Needed: a support that carries a 25 mm cable conduit clear of a robot's moving lower arm.

- The arm offers a flat, upright seat with two M6 threads, 24 mm apart, one above the other. Datum: the point midway between them.
- The conduit runs upward past the arm, parallel to the line of the threads. Its axis lies 70 mm out from the seat and 49 mm to the rear of the datum.
- A bought holder grips it. The holder's foot is 54 x 20 mm and lies 18 mm from the conduit's axis, with two M4 screws 44 mm apart in the outward direction.
- Allow a pull of 50 N in any direction as the joints move.
- Welding spatter, indoors. 400 a year.

The seat and the holder's foot stand at right angles, so one bend does the job. I take 4 mm S235 sheet, laser cut, bent, tapped and zinc plated.

The strip is 40 mm wide, which leaves 8 mm from the middle of each M6 hole to the edge. The leg's outer face is 31 mm behind the screws, so the holder's 18 mm puts the conduit at 49. The leg stands 100 mm out and carries the whole foot of the holder, which ends at 97. The M4 threads are tapped straight into the sheet, so there are no nuts to hold behind it.

The worst pull is square to the line from the screws to the conduit, which is √(68² + 49²) = 84 mm long. At the M6 holes it gives 50 × 84 / (26.8 × 4² / 6) = 59 MPa, against a yield of 235. The inside bend radius is 4 mm, equal to the sheet.

CAD program (CadQuery, mm):

```python
"""Conduit bracket. The origin lies on the arm's seat, 6 mm to the rear of the brief's datum: x runs forward, y up and z out from the seat."""

import cadquery as cq

M4, M6_CLEAR = 4, 6.6

BRACKET_Z = 200
BRACKET_SCREWS = [(6, 188), (6, 212)]
BRACKET_T, BRACKET_W, BRACKET_X, BRACKET_LEG = 4, 40, (-25, 20), 100  # x: the leg's outer face, and the foot's end
HOLDER_OUT = 70
HOLDER_SCREWS = 44
BRACKET_CUTS = [(0, HOLDER_OUT + side * HOLDER_SCREWS / 2) for side in (-1, 1)]
BRACKET_HOLES = [(x, z - BRACKET_Z) for x, z in BRACKET_SCREWS]

(back, front), t = BRACKET_X, BRACKET_T
section = [(back, 0), (front, 0), (front, t), (back + t, t), (back + t, BRACKET_LEG), (back, BRACKET_LEG)]

arm_screws = cq.Workplane("XY").pushPoints(BRACKET_HOLES).circle(M6_CLEAR / 2).extrude(t)
holder_screws = cq.Workplane("YZ", origin=(back, 0, 0)).pushPoints(BRACKET_CUTS).circle(M4 / 2).extrude(t)

bracket = (
    cq.Workplane("XZ")
    .polyline(section).close()
    .extrude(BRACKET_W / 2, both=True)
    .edges(cq.selectors.NearestToPointSelector((back, 0, 0))).fillet(2 * t)
    .edges(cq.selectors.NearestToPointSelector((back + t, 0, t))).fillet(t)
    .cut(arm_screws)
    .cut(holder_screws)
)

result = bracket
```
